Two walls, 130.5 mm apart inside, carry the trainer's belt drive and brake. Coordinates: rearward/up from the 25 mm cam axle.
- Clutch shaft 110/278, flywheel shaft 250/133: caps with 56 mm pilots, three M5 on 35 mm radius.
- M10 idler axles: fixed −20/278; adjustable ±12 mm at 170/406 (horizontally) and −6/201 (along 150°).
- Blocks welded inside, 12.7 × 19 mm: for the jack screws of the adjustable axles 127/406 and −43/223; for the tensioner's spring, right wall only, 325/90.
- Tensioner 280/263, M10; its 8 mm tail pin swings at 45 mm radius, −16° to −1°.
- Magnet arm 146/193, M6.
- Gear motor 272/340, four M3 at offsets 9/±9, −24/±9, heads flush inside.
- M8 × 1 sensors 202/64, 67/115, 323/220.
- Board 138/110, M3 on 90 × 60.
- 12.7 mm cover posts −71/50, 132/8, 34/334, 258/291. The cover's rear face passes through 439/−152 and leans 10.6° forward as it rises.
- Cable grommet 245/386, 20 mm.
- Frame lap, from height −98 up to −70 at the front foot and up to −28 at the other two; all holes at height −84: M8 at −74, 130, 172, 396; 8 mm pins at −49, 372.
- Post plate: M6 at 257/412, 285/412.

Idlers pull 1.9 kN per wall. One wall must come off for belts. 600 yearly.

The heavy belt loads lie in the plane of the wall, because the idler axles span both walls. A flat plate is therefore enough: 4.76 mm S355, laser cut and powder coated. Under an M10 idler screw the pressure is 1,900 / (10 × 4.76) = 40 MPa.

Both walls get the holes of both sides. One cutting program then serves all 600, at the price of a few unused holes.

The adjustable idlers run in slots 10.5 mm wide with 12 mm of travel each way. A 9 mm arc slot lets the tensioner's tail pin through and ends its swing. The motor holes are countersunk, so that the screw heads stay out of the way of what moves inside.

Nine windows take out metal between the bearing places. The lower edge is cut up between the feet, so that only the feet lap the frame plates. Holes for threads and close fits are finished on a drilling jig after cutting.

The part in build123d (millimetres):

```python
"""Drive plate, in the trainer's side view: x runs rearward, y up, and the cam axle lies at (-750, 282). z = 0 is the inner face of the left plate, which carries the motor, and the outer face of the right one. Both plates have the holes of both sides. The left one is welded to the frame plates; the right one is pinned and bolted, and comes off for the belts."""

import math
from build123d import *

PLATE = 4.76
SWING_HOLE = 8.1
CLEAR = {3: 3.4, 4: 4.5, 5: 5.5, 6: 6.6, 8: 9, 10: 11, 12: 13}
PLATE_TOP, PLATE_X, PLATE_INSET = 700, -840, 12
LAP = (184, 212)
LAP_SCREWS_X = (-824, -620, -578, -354)
LAP_PINS_X = (-799, -378)
DRIVE_PLATE = [(-528, PLATE_TOP, 15), (-548, 710, 20), (-672, 710, 30), (-794, 574, 30), (PLATE_X, 400, 30), (PLATE_X, LAP[0], 8), (-784, LAP[0], 8), (-776, 246, 15), (-650, 246, 15), (-636, LAP[0], 8),
               (-562, LAP[0], 8), (-556, 325, 15), (-408, 345, 15), (-392, LAP[0], 8)]
PLATE_WINDOWS = [(-805, 345, -700, 432), (-702, 272, -640, 345), (-712, 442, -622, 495), (-742, 516, -696, 590), (-586, 468, -512, 584), (-684, 620, -534, 662), (-645, 368, -579, 420),
                 (-448, 396, -406, 478), (-604, 228, -578, 338)]
POST_PLATE_T = 12.7
POST_PLATE_SCREWS = (-14, 14)
SHAFT_D = 25
CAM_AXIS = (-750, 282)
CAM_MAGNET_R, STROKE_SENSOR_ANGLE = 133, 60
CLUTCH_AXIS = (-640, 560)
FLY_AXIS = (-500, 415)
FLY_R = 100
FLY_MAGNET_R = 84
SPEED_SENSOR_ANGLE = 235
CAP_PILOT = 56
CAP_BOLTS = 35
CAP_TURN = 68
SNAKE, JOCKEY = [(-580, 688), (-770, 560)], (-756, 483)  # the idlers of the left belt, and of the right one; their axles pass outside the 220 mm pulley on the clutch shaft
JACKS = [(SNAKE[0], 180), (JOCKEY, 150)]  # the axles that stand in slots, and the way to the jack screw at each end; these set 1500 N a strand
JACK_TRAVEL = 12
TENSIONER_PIVOT = (-470, 545)
TENSIONER_SWING = (-10, 5)
TENSIONER_TAIL = (-425, 540)
MAGNET_GAP = 2
MAGNET_T = 8
CARRIER_PIVOT = (-604, 475)
HOME_SENSOR_ANGLE = 50
MOTOR_AXIS = (-478, 622)
MOTOR_HOLES, MOTOR_SINK = [(9, 9), (9, -9), (-24, 9), (-24, -9)], 6.72  # ISO 10642 M3
BOARD_AT = (-612, 392)
BOARD_HOLES = (90, 60)
GROMMET_AT, GROMMET_HOLE = (-505, 668), 20
TOWER_BACK = (-311, 130)
TOWER_LEAN = 10.6
TOWER_SCREWS = [(-716, 616), (-492, 573)]
NOSE_SCREWS = [(-821, 332), (-618, 290), (-600, 126)]
FLOOR_POST = (12.7, 89.5)
POST_X = -479


def polar(centre, radius, angle):
    return centre[0] + radius * math.cos(math.radians(angle)), centre[1] + radius * math.sin(math.radians(angle))


def heading(a, b):
    return math.degrees(math.atan2(b[1] - a[1], b[0] - a[0]))


def tan(angle):
    return math.tan(math.radians(angle))


def corners(size):
    return [(i * size[0] / 2, j * size[1] / 2) for i in (-1, 1) for j in (-1, 1)]


FLIP = Rot(180, 0, 0)


def rounded(points, radii, closed=False):
    """Lines through the points, joined by arcs."""
    points, ends, edges = [Vector(p) for p in points], [], []
    for k, p in enumerate(points):
        a, b = (points[k - 1] - p).normalized(), (points[(k + 1) % len(points)] - p).normalized()
        if not radii[k] or not closed and k in (0, len(points) - 1):
            ends.append((p, p, None))
            continue
        half = math.radians(a.get_angle(b)) / 2
        reach, middle = radii[k] / math.tan(half), p + (a + b).normalized() * radii[k] * (1 / math.sin(half) - 1)
        ends.append((p + a * reach, p + b * reach, middle))
    for k, (start, end, middle) in enumerate(ends):
        if middle is not None:
            edges.append(Edge.make_three_point_arc(start, middle, end))
        if closed or k < len(ends) - 1:
            edges.append(Edge.make_line(end, ends[(k + 1) % len(ends)][0]))
    return edges


def shifted(points, by, closed=False):
    """The corners of a line moved to its left, with the radii that go with them."""
    flat, out = [Vector(p[:2]) for p in points], []
    for k, p in enumerate(flat):
        a, b = (p - flat[k - 1]).normalized(), (flat[(k + 1) % len(flat)] - p).normalized()
        if not closed:
            a, b = (b if k == 0 else a), (a if k == len(flat) - 1 else b)
        q = p + Vector(-a.Y - b.Y, a.X + b.X) * (by / (1 + a.dot(b)))
        radius = points[k][2] if len(points[k]) > 2 else 0
        out.append((q.X, q.Y, max(radius - math.copysign(1, a.cross(b).Z) * by, 0) if radius else 0))
    return out


def outline(points, inset=0):
    """A face with these corners, set in all round."""
    area = sum(a[0] * b[1] - b[0] * a[1] for a, b in zip(points, [*points[1:], points[0]]))
    points = shifted(points if area > 0 else points[::-1], inset, closed=True)
    return Face(Wire(rounded([p[:2] for p in points], [p[2] for p in points], closed=True)))


def arc_slot(centre, radius, start, end, width):
    with BuildSketch() as sketch:
        SlotArc(Edge.make_three_point_arc(*(polar(centre, radius, a) for a in (start, (start + end) / 2, end))), width)
    return sketch.face()


def plate(shape, thickness, holes=(), cuts=()):
    """A flat piece with round holes (place, diameter) and other cut-outs."""
    with BuildPart() as part:
        with BuildSketch():
            add(shape)
            for at, d in holes:
                with Locations(at):
                    Circle(d / 2, mode=Mode.SUBTRACT)
            for cut in cuts:
                add(cut, mode=Mode.SUBTRACT)
        extrude(amount=thickness)
    return part.part


def link_shape(a, b, width):
    with BuildSketch() as sketch:
        with Locations(((a[0] + b[0]) / 2, (a[1] + b[1]) / 2)):
            SlotCenterToCenter(math.dist(a, b), width, rotation=heading(a, b))
    return sketch.face()


def window(x0, y0, x1, y1, radius=12):
    return outline([(x0, y0, radius), (x1, y0, radius), (x1, y1, radius), (x0, y1, radius)])


def tower_back(z, inset=0):
    """The point of the cover's rear face at that height, or so far inside it."""
    return polar((TOWER_BACK[0] - (z - TOWER_BACK[1]) * tan(TOWER_LEAN), z), -inset, TOWER_LEAN)


SPEED_SENSOR = polar(FLY_AXIS, FLY_MAGNET_R, SPEED_SENSOR_ANGLE)
STROKE_SENSOR = polar(CAM_AXIS, CAM_MAGNET_R, STROKE_SENSOR_ANGLE)
CAP_SCREWS = [polar(axis, CAP_BOLTS, CAP_TURN + a) for axis in (CLUTCH_AXIS, FLY_AXIS) for a in (0, 120, 240)]
MOTOR_SCREWS = [(MOTOR_AXIS[0] + x, MOTOR_AXIS[1] + z) for x, z in MOTOR_HOLES]
BOARD_SCREWS = [(BOARD_AT[0] + x, BOARD_AT[1] + z) for x, z in corners(BOARD_HOLES)]
CARRIER_R = FLY_R + MAGNET_GAP + MAGNET_T + 4
HOME_SENSOR = polar(FLY_AXIS, CARRIER_R, HOME_SENSOR_ANGLE)
SENSORS = SPEED_SENSOR, STROKE_SENSOR, HOME_SENSOR
LAP_SCREWS, LAP_PINS = ([(x, sum(LAP) / 2) for x in places] for places in (LAP_SCREWS_X, LAP_PINS_X))
TOP_SCREWS = [(POST_X + x, PLATE_TOP - POST_PLATE_T / 2) for x in POST_PLATE_SCREWS]
COVER_POST_HOLE = FLOOR_POST[0] + 0.3


def plate_back(*heights):
    return [(tower_back(z, PLATE_INSET)[0], z, 6) for z in heights]


holes = [(CAM_AXIS, SHAFT_D), (CLUTCH_AXIS, CAP_PILOT + 0.2), (FLY_AXIS, CAP_PILOT + 0.2), (SNAKE[1], 10.5), (MOTOR_AXIS, 14), (GROMMET_AT, GROMMET_HOLE), (CARRIER_PIVOT, 6), (TENSIONER_PIVOT, 10),
         *[(p, d) for d, places in ((8, SENSORS), (5, CAP_SCREWS), (CLEAR[3], MOTOR_SCREWS), (3, BOARD_SCREWS), (COVER_POST_HOLE, [*NOSE_SCREWS[:2], *TOWER_SCREWS]),
                                    (CLEAR[8], LAP_SCREWS), (SWING_HOLE, LAP_PINS), (CLEAR[6], TOP_SCREWS)) for p in places]]
tail = heading(TENSIONER_PIVOT, TENSIONER_TAIL)
slots = [*[link_shape(polar(at, -JACK_TRAVEL, way), polar(at, JACK_TRAVEL, way), 10.5) for at, way in JACKS],
         arc_slot(TENSIONER_PIVOT, math.dist(TENSIONER_PIVOT, TENSIONER_TAIL), tail + TENSIONER_SWING[0], tail + TENSIONER_SWING[1] - 0.6, 9)]
with BuildPart() as part:
    add(plate(outline([*DRIVE_PLATE, *plate_back(LAP[0], PLATE_TOP)]), PLATE, holes, [*slots, *[window(*w) for w in PLATE_WINDOWS]]))
    with Locations(*MOTOR_SCREWS):
        with Locations(FLIP):
            CounterSinkHole(CLEAR[3] / 2, MOTOR_SINK / 2, PLATE, 90)

result = part.part
```
